A presenter uses this sample to show that a cushion gripper copes with a dished surface. It stands under a dummy gripper 31 mm across and is never lifted. We need one.

The look should be neutral, pale and translucent, so that the coloured parts of the display stand out. The dish must be plain to see from the front.

Datum: the middle of its standing face, on top of a white rail 36 wide. Two clear pegs, 3 mm thick, stick up 3 mm from the rail at 10 mm left and right of the datum. They must not show once the piece is in place. The next sample stands 32 mm behind, centre to centre, and at least 15 mm of air should stay between the two. The gripper passes 91 mm above the rail.

The dish is seen from the front, so the piece can be a flat profile of constant thickness. It is laser-cut from 12 mm clear acrylic and then blasted until frosted, which gives the pale look and veils the pegs. With 12 mm of thickness, 20 mm of air stays to the next sample.

The outline is a circle of 18.3 radius, cut off to a flat 30 mm wide to stand on. An arc of 20 radius forms the dish, with its lowest point 9.7 above the rail. The horns have R2 and rise to 16.4. Their tops are about 32 mm apart, so the dish visibly matches the 31 mm gripper.

Two holes in the standing edge, 3.2 across and 3.5 deep, take the pegs with room for cement.

The model, in OpenSCAD:

```openscad
// Hollow workpiece.

$fn = 192;

PIN_HOLE_D = 3.2;
SAMPLE_T = 12;
SAMPLE_R = 18.3;  // the circle that forms both ends
SAMPLE_AXIS = 10.5;
HOLLOW_R = 20;
HOLLOW_LOW = 9.7;
HORN_R = 2;
PEG_PITCH = 20;
PEG_DEPTH = 3.5;
PEG_PAIR = [for (side = [-1, 1]) side * PEG_PITCH / 2];
eps = 0.01;

// The dished circle, with its two horns rounded.
module dished_circle() {
    offset(r = HORN_R) offset(delta = -HORN_R)
        difference() {
            translate([0, SAMPLE_AXIS]) circle(SAMPLE_R);
            translate([0, HOLLOW_LOW + HOLLOW_R]) circle(HOLLOW_R);
        }
}

// The outline: the dished circle with a flat to stand on.
module profile() {
    difference() {
        dished_circle();
        translate([-SAMPLE_R, -SAMPLE_R]) square([2 * SAMPLE_R, SAMPLE_R]);
    }
}

// A workpiece lying flat about z = 0, with two peg holes in the edge that it stands on.
module sample() {
    difference() {
        linear_extrude(height = SAMPLE_T, center = true) children();
        for (x = PEG_PAIR)
            translate([x, -eps, 0]) rotate([-90, 0, 0])
                cylinder(d = PIN_HOLE_D, h = PEG_DEPTH + eps);
    }
}

sample() profile();
```
